A drone's electronics sit on a flat deck under a removable canopy. We need the seal between them, 150 a year.

Datum: centre of the deck, x along one arm.
- The canopy's outline has twelve sides: six lie 199 mm out, facing the arms, and six lie 204 mm out between them. Its corners have 60 mm radii.
- A ledge inside the canopy stops 6 mm above the deck. It runs from 87% of that outline to a skirt 1.7 mm thick.
- Openings in the deck reach 169.4 mm from the centre.
- Four spacers, 6 mm across, stand at x ±50, y ±189.
- A mast foot, 13 mm across, stands at x −183, y 0.
- The canopy's skirt and ledge have a slot for the mast foot, 14 mm wide, from the outside in to x −176.
- Four screw heads, 5.7 mm across and 1.65 mm high, stand on the deck at x ±169, y ±33.5.
- The canopy is often taken off and put back in the field.

The spacers fix the gap at 6 mm, so the seal only has to be thicker than that and soft. Closed-cell foam 9 mm thick is squeezed by a third, which takes up unevenness in a formed canopy. Order a soft grade that needs no more than 10 kPa for this: it lifts the outer edge of the 1.7 mm ASA ledge by some 0.3 mm, where a common one at 30 kPa would lift it by about 1 mm.

The ring follows the canopy's own outline, set in by 5 mm outside and 29 mm inside. That keeps it clear of the skirt, gives a 24 mm band that lies under the ledge but for its inner few millimetres, and stays outside the deck's openings. A plain inner edge would lap the four screw heads by 1.9 mm, and foam stuck down there would be caught under a head when its screw is driven. So that edge has a notch 8 mm wide and 2.5 mm deep at each head; the ledge begins just beyond, so no pressed foam is lost.

The spacers get 7 mm holes, half a millimetre clear all round, so the foam does not ride up on them. Closed holes would leave only 1.8 mm of foam between each of them and the ring's outer edge, too little to cut or handle in a 9 mm sheet. So each hole opens to that edge through a gap 5 mm wide, which still keeps the 6 mm spacer in; 13 mm of pressed foam remains on the inner side. The mast foot gets a hole of 11 mm, as one of its own 13 mm would only touch it. The canopy's slot clears the foot by half a millimetre, so the ledge presses the foam on both sides of it, but none on the outer side and only a strip about 3 mm wide on the inner side. With the smaller hole the foam grips the foot by itself; the narrow strip remains the seal's weak spot. Everything is a straight cut through one sheet, so a steel-rule die makes the whole part. Nothing else would hold the ring when the canopy comes off, so the sheet has a self-adhesive face and the ring is stuck to the deck. Order the adhesive without a carrier film, which would keep the 11 mm hole from stretching over the mast foot. To fit the ring, peel off the liner, start at the foot and press the rest down from there.

The model, in FreeCAD:

```python
"""Canopy gasket."""

import math
import FreeCAD as App
import Part
from FreeCAD import Vector

Z = Vector(0, 0, 1)
BOTH = (-1, 1)


def sin(angle):
    return math.sin(math.radians(angle))


def cos(angle):
    return math.cos(math.radians(angle))


def swung(point, angle):
    """A point of a sketch, turned about its origin."""
    return point[0] * cos(angle) - point[1] * sin(angle), point[0] * sin(angle) + point[1] * cos(angle)


def corners(x, y):
    return [(x, y), (-x, y), (-x, -y), (x, -y)]


ARM_COUNT = 6
ARM_ANGLES = [360 / ARM_COUNT * k for k in range(ARM_COUNT)]
CANOPY_SCREWS = corners(50, 189)
CANOPY_FLAT = 204
CANOPY_TIP = 199
GASKET_T = 9  # foam sheet with one self-adhesive face, without a carrier film
GASKET_INSETS = (5, 29)
GASKET_HOLE = 7
GAP_W = 5  # narrower than the 6 mm spacer, which it keeps in
GAP_ANGLES = (65, 115, 245, 295)  # from each spacer, square to the ring's outer edge
SCREW_HEADS = corners(169, 33.5)
HEAD_NOTCH = (7, 8)  # centred on a head, it reaches 2.5 mm into the ring's inner edge
MAST_X = -183
MAST_FOOT_D = 13
MAST_GRIP = 2  # the hole is this much smaller than the foot


def canopy_plan(inset):
    """The twelve corners of the canopy's plan."""
    side = (CANOPY_FLAT - CANOPY_TIP * cos(30)) / sin(30)
    points = [swung((CANOPY_TIP, s * side), angle) for angle in ARM_ANGLES for s in BOTH]
    return [Vector(x * (1 - inset / CANOPY_TIP), y * (1 - inset / CANOPY_FLAT), 0) for x, y in points]


def canopy_plate(inset):
    """A plate of the canopy's plan, with its upright edges rounded."""
    points = canopy_plan(inset)
    plate = Part.Face(Part.makePolygon(points + points[:1])).extrude(Z * GASKET_T)
    upright = [e for e in plate.Edges if e.BoundBox.ZLength > GASKET_T / 2]
    return plate.makeFillet(60 - inset, upright)


gasket = canopy_plate(GASKET_INSETS[0]).cut(canopy_plate(GASKET_INSETS[1]))

cutters = [Part.makeCylinder(GASKET_HOLE / 2, GASKET_T, Vector(x, y, 0)) for x, y in CANOPY_SCREWS]
cutters.append(Part.makeCylinder((MAST_FOOT_D - MAST_GRIP) / 2, GASKET_T, Vector(MAST_X, 0, 0)))

# gaps from the spacers' holes to the outer edge, and notches for the screw heads
for (x, y), angle in zip(CANOPY_SCREWS, GAP_ANGLES):
    gap = Part.makeBox(GASKET_HOLE, GAP_W, GASKET_T, Vector(0, -GAP_W / 2, 0))
    gap.rotate(Vector(0, 0, 0), Z, angle)
    gap.translate(Vector(x, y, 0))
    cutters.append(gap)
for x, y in SCREW_HEADS:
    corner = Vector(x - HEAD_NOTCH[0] / 2, y - HEAD_NOTCH[1] / 2, 0)
    cutters.append(Part.makeBox(HEAD_NOTCH[0], HEAD_NOTCH[1], GASKET_T, corner))

for cutter in cutters:
    gasket = gasket.cut(cutter)

result = gasket.removeSplitter()
Part.show(result)
```
